Two servos lift a robot's plough from either side, and one mount must hold both on the deck.

Datum: midway between the servos, on the deck's top; x points to the rear.

- Servo bodies are 40.6 mm long and 19.8 mm high, centred on x = 0. They lie back to back, 2 mm apart, with their shafts outward at x = 10.1, 15 mm above the deck. Each lead leaves the rear end 5.5 mm from the centreline, in a stub 1.5 mm long.
- The undersides of their ears are 27.6 mm from the centreline. Ear screws: M3 at x = ±24, 10 and 20 mm up, each pair in a tapped plate of 6.5 x 17 mm on the mount's far side.
- Deck nuts: M3 at x = 3.1 and 23.1, 12 mm either side of the centreline. The deck ends at x = -2.9; ahead of it is air.
- The plough's side plates swing 45.5 mm from the centreline.
- Each servo stalls at 0.94 N m.
- Three a year.

A U of 2 mm 5052 sheet, laser cut and bent, holds both servos with one floor. Its outer faces are 55.2 mm apart, so the ears bear on them directly.

Each side is cut away over 41.2 mm, down through the bend, so a servo drops in from above. From outside, the stub of its lead would catch on the rear tab. Four tabs remain, 8.4 mm wide and 24 mm high, enough to back the tapped plates. The servos hang 3.1 mm above the floor, which leaves room for the pan heads of the four deck screws. Those go in first.

The front half overhangs the deck. At stall each front ear pushes with 0.94 / 0.048 = 19.6 N, so two bend the floor at the deck's edge with 39 N x 21 mm = 820 N mm. The floor there is 45 mm wide and 2 mm thick, which gives 27 MPa. When the servos press the plough down, the front ears pull up instead, and the floor bends at the front screws: 39 N x 27 mm = 1050 N mm on the 38 mm that the two holes leave, or 41 MPa. The alloy yields at about 190.

CAD program (FreeCAD, mm):

```python
"""Plough servo mount."""

import math
import FreeCAD as App
import Part
from FreeCAD import Vector

SHEET = 2
M3_CLEAR = 3.4
LEFT, RIGHT = -1, 1
SERVO_L = 40.6
SERVO_MID = 10.1
EAR_Z = 26.6
EAR_PITCH = 48
EAR_ROW = 10
EAR_HOLES = [(SERVO_MID + i * EAR_PITCH / 2, j * EAR_ROW / 2) for i in (-1, 1) for j in (-1, 1)]
BRACKET_FLOOR, BRACKET_SPAN, BRACKET_TOP = 15, 58, 9
LIFT_X = 27
LIFT_GAP = 1
MOUNT_SCREWS = [(x, y) for x in (20, 40) for y in (-12, 12)]


def block(xs, ys, zs):
    """A box between two values on each axis."""
    size = [abs(b - a) for a, b in (xs, ys, zs)]
    return Part.makeBox(*size, Vector(min(xs), min(ys), min(zs)))


def rods(points, way, d, length):
    """Cylinders that start at the points and run along way."""
    return [Part.makeCylinder(d / 2, length, Vector(*p), way) for p in points]


def bend(y, z, side, radius):
    """A quarter arc around (y, z), from the wall on that side down to the web."""
    k = radius * math.sqrt(0.5)
    return Part.Arc(
        Vector(0, y + side * radius, z),
        Vector(0, y + side * k, z - k),
        Vector(0, y, z - radius),
    ).toShape()


def channel(half, low, high, t):
    """The section of a U that stands on its web."""
    y, z = half - 2 * t, low + 2 * t

    def line(a, b):
        return Part.LineSegment(Vector(0, *a), Vector(0, *b)).toShape()

    edges = [
        line((-half, high), (-half, z)),
        bend(-y, z, LEFT, 2 * t),
        line((-y, low), (y, low)),
        bend(y, z, RIGHT, 2 * t),
        line((half, z), (half, high)),
        line((half, high), (half - t, high)),
        line((half - t, high), (half - t, z)),
        bend(y, z, RIGHT, t),
        line((y, low + t), (-y, low + t)),
        bend(-y, z, LEFT, t),
        line((-half + t, z), (-half + t, high)),
        line((-half + t, high), (-half, high)),
    ]
    return Part.Face(Part.Wire(edges))


def along_x(face, x0, x1):
    """Extrudes a face that is drawn in y and z."""
    return face.translated(Vector(x0, 0, 0)).extrude(Vector(x1 - x0, 0, 0))


Y = Vector(0, 1, 0)
Z = Vector(0, 0, 1)

tab, span = LIFT_GAP + EAR_Z, BRACKET_SPAN / 2
top = BRACKET_FLOOR + BRACKET_TOP
mount = along_x(channel(tab, 0, top, SHEET), -span, span)
for s in (LEFT, RIGHT):
    mount = mount.cut(block((-SERVO_L / 2 - 0.3, SERVO_L / 2 + 0.3), (s * (tab - 2 * SHEET - 1), s * tab), (0, 30)))

# upper corners of the four tabs
corners = [e for e in mount.Edges if e.BoundBox.ZMin > top - 0.01 and e.BoundBox.XLength < 0.01]
mount = mount.makeFillet(2, corners)

holes = rods([(x - SERVO_MID, -tab, BRACKET_FLOOR + y) for x, y in EAR_HOLES], Y, M3_CLEAR, 2 * tab)
holes += rods([(x - LIFT_X + SERVO_MID, y, 0) for x, y in MOUNT_SCREWS], Z, M3_CLEAR, SHEET)
for hole in holes:
    mount = mount.cut(hole)

result = mount
Part.show(result)
```
